- Function: hold a grinding head's slide in the box ways of its column, one strip at each side.
- Datum: the row of screws x 0, the column's rear face y 0, mid-length z 0; mm.
- Column: land from x −12 to 12, ways 540 long; M10 threads at z 0, ±120, ±240.
- Slide: 480 long, moves 60 within the ways. Its edge is at x −23 and its rear face lies 0.02 below the column's. On one side a gib fills the gap between them; on the other the column's land reaches the slide.
- Grease comes from a gun behind. It must reach a 5 mm hole in the slide at x −30, which moves 30 either way from the middle.
- Load: a 1,700 N head, taken as 200 mm off its screw, lifts each strip with about 350 N.
- Dry side of a wet machine.
- Output: 240 a year.

The 0.02 mm of play behind the slide depends on this strip staying flat, so it is milled from C45 flat bar and its bearing face is ground.

It is 50 mm wide: flush with the column outside, and 15 mm over the slide inside. At 18 mm thick, 350 N on a 50 mm length at the slide's edge bends it by less than 0.001 mm. Five M10 screws hold it.

A groove 4 wide and 1 deep runs 202 mm to each side of the middle. The slide always covers at least 210 mm to each side, so the grease cannot escape at the groove's ends. The groove also stays over the slide's grease hole through the whole travel. An M6 nipple thread feeds it from the back.

Everything is symmetrical about mid-length, so the same piece, turned end for end, fits the other side.

The part in build123d (millimetres):

```python
"""Keep strip."""

import math
from build123d import *

GREASE_D, GROOVE_W, GROOVE_DEPTH = 5, 4, 1
COLUMN_W = 330
KEEP_T = 18
WAYS_Z = (573, 1113)
WAYS_L = WAYS_Z[1] - WAYS_Z[0]
KEEP_X = 153
KEEP_SCREWS = (-240, -120, 0, 120, 240)
WAY_GROOVE_L = 400
GREASE_X = 123
G18, G14, G38, G12 = 9.73, 13.16, 16.66, 20.96
PITCH = {4: 0.7, 5: 0.8, 6: 1, 8: 1.25, 10: 1.5, 12: 1.75, 16: 2, 20: 2.5, G18: 0.907, G14: 1.337, G38: 1.337, G12: 1.814}
CLEAR = {4: 4.5, 5: 5.5, 6: 6.6, 8: 9, 10: 11, 12: 13.5, 16: 17.5}
ADD, CUT = Mode.ADD, Mode.SUBTRACT
RIGHT = (1, 0, 0)
REAR = (0, 1, 0)
UP = (0, 0, 1)
CENTRE = [(0, 0)]


def ends(span):
    return sorted(span) if isinstance(span, (tuple, list)) else (-span / 2, span / 2)


def across(axis, level):
    """The plane across an axis at that level, and the way of the axis."""
    return {"x": (Plane.YZ.offset(level), RIGHT), "y": (Plane.XZ.offset(-level), REAR), "z": (Plane.XY.offset(level), UP)}[axis]


def pull(sketch, axis, span, mode=ADD):
    low, high = ends(span)
    plane, way = across(axis, low)
    add(extrude(plane * sketch, high - low, dir=way, mode=Mode.PRIVATE), mode=mode)


def block(x, y, z, mode=ADD):
    spans = [ends(s) for s in (x, y, z)]
    with Locations(tuple(low for low, _ in spans)):
        Box(*(high - low for low, high in spans), align=Align.MIN, mode=mode)


def rounds(axis, d, span, at=CENTRE, mode=ADD):
    with BuildSketch(mode=Mode.PRIVATE) as sketch, Locations(*at):
        Circle(d / 2)
    pull(sketch.sketch, axis, span, mode)


def holes(axis, d, span, at=CENTRE):
    rounds(axis, d, span, at, CUT)


def tapped(axis, m, face, depth, at=CENTRE):
    """Blind threads from a face; a negative depth runs against the axis. The drill goes three pitches further."""
    holes(axis, m, (face, face + depth), at)
    holes(axis, round(m - PITCH[m], 1), (face, face + depth + math.copysign(3 * PITCH[m], depth)), at)


def slots(axis, width, length, angle, span, at=CENTRE, mode=CUT):
    with BuildSketch(mode=Mode.PRIVATE) as sketch, Locations(*at):
        SlotCenterToCenter(length, width, rotation=angle)
    pull(sketch.sketch, axis, span, mode)


nipple = [(GREASE_X - KEEP_X, 0)]
with BuildPart() as part:
    block((-38, COLUMN_W / 2 - KEEP_X), (0, KEEP_T), WAYS_L)
    holes("y", CLEAR[10], (0, KEEP_T), [(0, z) for z in KEEP_SCREWS])
    slots("y", GROOVE_W, WAY_GROOVE_L, 90, (0, GROOVE_DEPTH), nipple)
    holes("y", GREASE_D, (0, KEEP_T), nipple)
    tapped("y", 6, KEEP_T, -8, nipple)

result = part.part
```
